An air cylinder lies along a machine's steel arm and pushes a slider on a rail. This part holds the cylinder by its nose.

Datum: the arm's top face, below the shoulder behind the nose.
- Cylinder: axis 40 mm up; nose M22 x 1.5, 22 mm long, with an 8 mm nut; body 30 mm across, lying behind the shoulder.
- Arm: two M6 threads, 28 mm behind the shoulder and 48 mm apart.
- Force: 147 N at work, 295 N at most, along the axis.
- Stroke 125 mm. The rod's coupling accepts 1.5 mm of sideways error, and the height of the axis has to be set at assembly.
- Twenty a year, no press tools.

An angle bent from one strip needs no weld and no tooling, so I laser-cut 5 mm S235 and fold it once. It is zinc plated.

The foot runs back under the cylinder, where the arm's threads are. Its screw heads stay below the 30 mm body. At full air pressure the bend sees 295 x 37.5 = 11 N m. The same moment reaches the two 6.6 mm screw holes, which leave 51 mm of the 64 mm width: 11,000 / (51 x 5² / 6) = 52 MPa.

A bend is rarely exact. If it is one degree off, the rod wanders by 62.5 x tan 1° = 1.1 mm at each end of the stroke, provided that the height is right in the middle. The nose therefore sits in an upright slot, 27 x 23 mm, which gives 2.5 mm of adjustment up and down. The fitter sets it at half stroke, and the coupling absorbs the rest.

The model, in build123d:

```python
"""Cylinder foot. The leg's inner face, which the cylinder's shoulder meets, lies on x = 0."""

from collections import namedtuple
from build123d import *

Z = Vector(0, 0, 1)
UP = (Align.CENTER, Align.CENTER, Align.MIN)
CLEARANCE = {3: 3.4, 4: 4.5, 5: 5.5, 6: 6.6, 8: 9}
COUNTERBORE = {3: 6.5, 4: 8, 5: 10, 8: 14.5}
SUNK_HEAD = 2.24  # ISO 10642, times the thread
Bore = namedtuple("Bore", "at along d depth pitch blind sink counter", defaults=(0, False, 0, (0, 0)))


def clear(at, along, m, depth, sunk=False, counter=0):
    """A clearance hole for a screw, with a countersink or a counterbore of that depth."""
    return Bore(Vector(at), along, CLEARANCE[m], depth, sink=SUNK_HEAD * m * sunk, counter=(COUNTERBORE[m], counter) if counter else (0, 0))


def core_depth(hole):
    """How deep the drill's full diameter goes: two pitches past a blind thread."""
    return hole.depth + 2 * hole.pitch * hole.blind


def grid(xs, ys):
    return [(x, y) for x in xs for y in ys]


def both(v, about=0):
    return (about - v, about + v)


TABLE_TOP = 870
TABLE_T = 12
RAIL_H = 60
FRAME_TOP = TABLE_TOP - TABLE_T
FRAME_BOTTOM = FRAME_TOP - RAIL_H
Rail = namedtuple("Rail", "w h waist pitch hole head sink top gap block_w block_l body_l bolts_l bolts_w thread deep")
ROLLER_X = -238
ROLLER_RAIL = Rail(20, 17.5, 14.6, 60, 6, 9.5, 8.5, 30, 4.6, 44, 77.5, 50.5, 36, 32, 5, 6)  # size 20
SLIDER_BACK = -45
SLIDER_T = 20
SLIDER_Z = FRAME_BOTTOM + ROLLER_RAIL.top
CYLINDER_Z = SLIDER_Z + SLIDER_T / 2
CYLINDER_NOSE = 22
ROD_IN = 15
ROD_OUT = 28
ROD_THREAD = 22
CYLINDER_SLOT = (CYLINDER_NOSE + 5, CYLINDER_NOSE + 1)
COUPLER_L = 73
COUPLER_X = ROLLER_X + SLIDER_BACK + ROD_IN - COUPLER_L
CYLINDER_X = COUPLER_X + ROD_IN - ROD_THREAD - ROD_OUT
CYLINDER_FOOT, CYLINDER_FOOT_T, CYLINDER_FOOT_R, CYLINDER_FOOT_SCREWS = (48, 64, 58), 5, 6, (-28, 48)
CYLINDER_FOOT_BOLTS = grid([CYLINDER_X + CYLINDER_FOOT_SCREWS[0]], both(CYLINDER_FOOT_SCREWS[1] / 2))
CYLINDER_FOOT_HOLES = [clear((x - CYLINDER_X, y, CYLINDER_FOOT_T), -Z, 6, CYLINDER_FOOT_T) for x, y in CYLINDER_FOOT_BOLTS]


def drill(holes):
    for hole in holes:
        with Locations(Plane(hole.at, z_dir=hole.along)):
            Cylinder(hole.d / 2, hole.depth, align=UP, mode=Mode.SUBTRACT)
            if hole.pitch and hole.blind:
                Cylinder((hole.d - hole.pitch) / 2, core_depth(hole), align=UP, mode=Mode.SUBTRACT)
            elif hole.blind:  # the drill's point
                with Locations((0, 0, hole.depth)):
                    Cone(hole.d / 2, 0, 0.3 * hole.d, align=UP, mode=Mode.SUBTRACT)
            if hole.counter[0]:
                Cylinder(hole.counter[0] / 2, hole.counter[1], align=UP, mode=Mode.SUBTRACT)
            if hole.sink:
                Cone(hole.sink / 2, hole.d / 2, (hole.sink - hole.d) / 2, align=UP, mode=Mode.SUBTRACT)


def outline(corners, plane=Plane.XY):
    """A sketch through corners (x, y), or (x, y, radius) where one is rounded."""
    with BuildSketch(plane) as sketch:
        with BuildLine():
            Polyline(*(c[:2] for c in corners), close=True)
        make_face()
        for x, y, radius in (c for c in corners if len(c) > 2 and c[2]):
            fillet(sketch.vertices().sort_by_distance((x, y, 0))[0], radius)
    return sketch.sketch


foot, width, height = CYLINDER_FOOT
t, r = CYLINDER_FOOT_T, CYLINDER_FOOT_R
with BuildPart() as part:
    extrude(outline([(t, 0, r + t), (t, height), (0, height), (0, t, r), (t - foot, t), (t - foot, 0)], Plane.XZ), width / 2, both=True)
    with BuildSketch(Plane.YZ):
        with Locations((0, CYLINDER_Z - FRAME_BOTTOM)):
            SlotOverall(*CYLINDER_SLOT, rotation=90)
    extrude(amount=t, mode=Mode.SUBTRACT)
    drill(CYLINDER_FOOT_HOLES)

result = part.part
```
